- Gives room for the valve's marking, to be read from above in the middle of the handwheel.
- Datum: the top of the wheel's hub, about 15.6 mm square, with a 10 mm square hole.
- Stem: M8 thread through the middle.
- Washer and nut: a 16 mm washer lies on top, and the M8 nut is tightened to 5 N m, about 3 kN of clamping force. This part sits in that joint.
- Room: the dished wheel closes in to 24.7 mm across at the datum.
- Environment: indoor damp, warm pipework.
- Number: 20,000 a year, at very low cost.

A flat ring is enough: the nut that holds the wheel also holds the plate. It is aluminium 1050-H14, 0.8 mm thick, which stays bright in damp rooms without a coat. One stroke of a compound die pierces and blanks it, and tumbling takes off the burr.

The outside is 23 mm, which clears the dish by almost 1 mm a side and leaves a ring 3.5 mm wide outside the washer for the marking. The 8.4 mm hole passes the M8 thread.

The soft metal is in the clamped joint, so I check it. About 100 mm² lies between washer and hub, and 3,000 / 100 = 30 MPa, well below what this temper yields at.

The part in CadQuery (millimetres):

```python
"""Name plate."""

import cadquery as cq

PLATE_D, PLATE, PLATE_HOLE = 23, 0.8, 8.4  # name plate
d = PLATE_D
bore = PLATE_HOLE
thickness = PLATE

result = cq.Workplane("XY").circle(d / 2).circle(bore / 2).extrude(thickness)
```
